- Closes an opening in the side of a robot arm, behind which cables and hoses run.
- Datum: the opening's centre. The opening is a round-ended slot, 32 × 20 mm, lying along the arm.
- The arm's side is flat for only 15 mm above and below the centre; beyond that it curves away.
- Two M4 threads lie on the slot's long axis, 23 mm either side of the centre.
- Must keep out a 1 mm wire (IP40). It carries no load, but gets leaned on and bumped.
- It has to come off with a hand tool in the field.
- 200 a year.

The flat on the arm limits the height to 30 mm, and I use all of it: that gives 5 mm of overlap above and below the 20 mm opening. Anything taller would stand off the curve and leave a gap.

Lengthwise the screws decide. At ±23 mm, a 60 mm cover leaves nearly 5 mm of metal outside each 4.5 mm hole. Fully round ends follow the opening and leave no corners to catch a sleeve.

It is laser cut from 2 mm S235, stiff enough to lie flat between two screws 46 mm apart without a gasket or a folded edge. Zinc plating suits a loose part that is handled with tools, where paint would chip round the screw heads.

The part in build123d (millimetres):

```python
"""Oval cover."""

from typing import NamedTuple
from build123d import *

UP = (0, 0, 1)
DOWN = (0, 0, -1)
HANGING = (Align.CENTER, Align.CENTER, Align.MAX)
PITCH = {3: 0.5, 4: 0.7, 5: 0.8, 6: 1, 8: 1.25, 10: 1.5, 12: 1.75, 16: 2, 20: 2.5}
CLEAR = {3: 3.4, 4: 4.5, 5: 5.5, 6: 6.6, 8: 9, 10: 11, 12: 13.5, 20: 22}
TAP_DRILL = {3: 2.5, 4: 3.3, 5: 4.2, 6: 5, 8: 6.8, 10: 8.5, 12: 10.2, 16: 14, 20: 17.5}
COUNTERBORE = {3: 6.5, 4: 8, 5: 10, 6: 11, 8: 14, 10: 17.5}
DRILL_POINT = 0.3


class Holes(NamedTuple):
    """Holes of one kind: their mouths, the way the drill goes, and how they are finished."""
    points: list
    way: tuple
    d: float
    depth: float
    kind: str = "plain"
    blind: bool = False
    head: tuple = ()
    sink: float = 0
    pitch: float = 0


def clearance(points, way, size, depth, counterbore=0, sunk=False):
    return Holes(points, way, CLEAR[size], depth, head=(COUNTERBORE[size], counterbore) if counterbore else (), sink=2.25 * size * sunk)


OVAL = (60, 30, 2)
OVAL_SCREW = 23
OVAL_HOLES = clearance([(s * OVAL_SCREW, 0, OVAL[2]) for s in (1, -1)], DOWN, 4, OVAL[2])


def facing(origin, z, x=None):
    return Location(Plane(origin, x_dir=x, z_dir=z))


def cut_holes(*kinds):
    for holes in kinds:
        with Locations(*[facing(p, -Vector(holes.way)) for p in holes.points]):
            Cylinder(holes.d / 2, holes.depth, align=HANGING, mode=Mode.SUBTRACT)
            if holes.blind and holes.kind != "ream":
                d, depth = (TAP_DRILL[holes.d], holes.depth + 2 * PITCH[holes.d]) if holes.kind == "tap" else (holes.d, holes.depth)
                Cylinder(d / 2, depth, align=HANGING, mode=Mode.SUBTRACT)
                with Locations((0, 0, -depth)):
                    Cone(0, d / 2, DRILL_POINT * d, align=HANGING, mode=Mode.SUBTRACT)
            if holes.head:
                Cylinder(holes.head[0] / 2, holes.head[1], align=HANGING, mode=Mode.SUBTRACT)
            if holes.sink:
                Cone(holes.d / 2, holes.sink / 2, (holes.sink - holes.d) / 2, align=HANGING, mode=Mode.SUBTRACT)


def rounded(length, width, radius):
    if 2 * radius < min(length, width):
        return RectangleRounded(length, width, radius)
    return Circle(radius) if length == width else SlotOverall(length, width)


def slab(length, width, thickness, radius=0, centre=(0, 0), z=0, mode=Mode.ADD):
    with BuildSketch(Plane.XY.offset(z)) as outline:
        with Locations(centre):
            rounded(length, width, radius) if radius else Rectangle(length, width)
    extrude(outline.sketch, thickness, dir=UP, mode=mode)


with BuildPart() as piece:
    slab(*OVAL, OVAL[1] / 2)
    cut_holes(OVAL_HOLES)

result = piece.part
```
